When a robot joint loses power, a pin drops into the path of this rotating piece and stops the motor shaft through a slipping clutch.
- It sits loose on a 22 mm shaft, between two friction rings 40 mm outside and 22.2 inside, one bonded to each face.
- The pin is 5 mm thick and moves radially in the piece's middle plane. Its tip is 24.6 mm from the axis when drawn back and 22.1 mm when dropped.
- The shaft turns at up to 3,000 rpm, and the pin needs about 3.8 ms to drop in.
- The clutch slips at up to 2.2 Nm.
- 180 are needed a year.

The pin's drop time decides the number of teeth. With three, the free gap at full speed lasts 5.5 ms, so the pin gets home. Four would leave 3.9 ms, which is no margin over 3.8.

The teeth end 23.8 mm from the axis. A drawn-back pin clears them by about 0.8 mm and a dropped one overlaps them by 1.7 mm. The disc between them has a radius of 20.5 mm, just outside the friction rings, and the pin stays 1.6 mm off it.

At 2.2 Nm the pin presses on a tooth with about 97 N, 2.5 mm from its root. On a section 3.5 mm wide and 2 mm thick that is some 60 MPa. Hard spring steel bears that with ease, and a 1 mm fillet eases each root. The blow is harder, because the clutch does not soften the stop of the star itself. With its friction rings the star carries about 0.23 J at 3,000 rpm. A tooth yields at some 2,300 N, which is 1,400 MPa at its root. To take up the blow at that load, tooth, pin and the pin's mount would have to give 0.2 mm together, and nothing shows yet that they do. Stops from full speed must be tried in a joint before the year's lot is cut. If a tooth bends, teeth 5 mm wide are twice as strong and still leave the pin a gap of 5.3 ms. The flat outline is laser cut from strip that is already hard, so no heat treatment can warp the faces. The 22.2 mm bore lets it slip round the shaft.

The model, in CadQuery:

```python
"""Large brake star. Lined on both faces and squeezed between two keyed shims, it slips when the pin stops it at speed. With the linings' dry friction
of 0.3 to 0.4 a large joint slips at 170 to 225 Nm and a wrist at 27 to 36; their gears bear 370 and 70 Nm for a moment."""

import cadquery as cq

BRAKE_ANGLE = 120
STAR_T = 2
STAR_TEETH, TOOTH_W = 3, 3.5  # at full speed a gap takes 5.5 ms to pass and the pin 3.8 to drop in; in a wrist 3.7 and 3.3

end_r = 11
star_r = 24

teeth = (
    cq.Workplane("XY")
    .polarArray(star_r - 2.5, BRAKE_ANGLE + 180 / STAR_TEETH, 360, STAR_TEETH)
    .rect(4.6, TOOTH_W)
    .extrude(STAR_T)
)

result = (
    cq.Workplane("XY")
    .circle(star_r - 3.5)
    .extrude(STAR_T)
    .union(teeth)
    .edges("|Z")
    .filter(lambda e: e.Center().Length < star_r - 2)  # roots of the teeth
    .fillet(1)
    .edges("|Z")
    .filter(lambda e: e.Center().Length > star_r - 2)  # tips of the teeth
    .fillet(0.2)
    .faces(">Z")
    .workplane(origin=(0, 0, 0))
    .hole(2 * (end_r + 0.1))
)
```
